- Innermost layer of a transformer's low-voltage foil coil. It insulates the first turn and its lead bar from the earthed core limb, and takes the wedges that centre the coil.
- Datum: limb axis (x, y = 0) and the coil's half height (z = 0), in mm.
- First turn, wound on over this part: inside radius 105 about centres at y −45 and 70, straight between them, with a flat at y 157. Foil from z −382.5 to 382.5; the coil's resin-sealed ends are at ±417.5.
- Lead bar, 100 wide, inside that flat from y 149 to 157.
- The finished coil is lowered over steel pins that reach y ±145.5.
- Full-height wedges press outward: 20 wide on both sides at y −35 and 60, 12 wide on the rear at x ±22, and rods of 8 mm diameter on the front shoulders, centred at x ±58, y −125.
- Test voltage 3 kV; insulation class F; dusty indoor air.
- 900 a year.

The liner has to insulate, carry wedges and still let the coil pass the pins, so it is a thin closed tube of glass cloth. It is the first wrap on the winding former and is baked with the coil, so it needs no joint.

- **Thickness 2.** The rear leaves 149 − 145.5 = 3.5 between lead bar and pins. A 2 mm wall keeps 1.5 of that free for lowering the coil. Even if it took the whole test voltage alone, that would be 3 / 2 = 1.5 kV/mm.
- **Outline.** The outside follows the foil at radius 105, but its rear flat lies at y 149 instead of 157. That leaves the 8 mm in which the lead bar lies.
- **Height 835.** It runs the full coil height, 35 past the foil at each end, so no bare foil edge faces the limb and the end resin has a wall to bond to.

The part in FreeCAD (millimetres):

```python
"""LV liner. Insulates the first turn and the start bar from the limb, and takes the wedges."""

import math

import FreeCAD as App
import Part
from FreeCAD import Vector

FRONT_C = -45
REAR_C = 70
COIL_H = 835
LV_R, LV_FLAT, LV_CORNER = 105, 157, 10  # inside the foil, with a flat for the lead bar
LINER_T = 2
LV_BORE_R = LV_R - LINER_T
BAR_T = 8


def polar(centre, radius, angle):
    return centre + Vector(radius * math.cos(angle), radius * math.sin(angle), 0)


def flatted(r, back, corner):
    """An oblong with a flat at y = back, where the lead bar lies."""
    rear = Vector(0, REAR_C, 0)
    # each corner arc touches the flat and the rear arc
    corner_y = back - corner
    corner_x = math.sqrt((r - corner) ** 2 - (corner_y - REAR_C) ** 2)
    right = Vector(corner_x, corner_y, 0)
    left = Vector(-corner_x, corner_y, 0)
    a = math.atan2(corner_y - REAR_C, corner_x)
    mid = (a + math.pi / 2) / 2

    p1 = Vector(r, FRONT_C, 0)
    p2 = Vector(r, REAR_C, 0)
    p3 = polar(rear, r, a)
    p4 = Vector(corner_x, back, 0)
    p5 = Vector(-corner_x, back, 0)
    p6 = polar(rear, r, math.pi - a)
    p7 = Vector(-r, REAR_C, 0)
    p8 = Vector(-r, FRONT_C, 0)
    outline = [
        Part.LineSegment(p1, p2),
        Part.Arc(p2, polar(rear, r, a / 2), p3),
        Part.Arc(p3, polar(right, corner, mid), p4),
        Part.LineSegment(p4, p5),
        Part.Arc(p5, polar(left, corner, math.pi - mid), p6),
        Part.Arc(p6, polar(rear, r, math.pi - a / 2), p7),
        Part.LineSegment(p7, p8),
        Part.Arc(p8, Vector(0, FRONT_C - r, 0), p1),
    ]
    return Part.Face(Part.Wire([g.toShape() for g in outline]))


def ring(inside, outside, height):
    up = Vector(0, 0, height)
    coil = outside.extrude(up).cut(inside.extrude(up))
    return coil.translated(Vector(0, 0, -height / 2))


LINER_Y = LV_FLAT - BAR_T - LINER_T
r = LV_BORE_R
back = LINER_Y
thick = LINER_T

result = ring(flatted(r, back, LV_CORNER), flatted(r + thick, back + thick, LV_CORNER + thick), COIL_H)
Part.show(result)
```
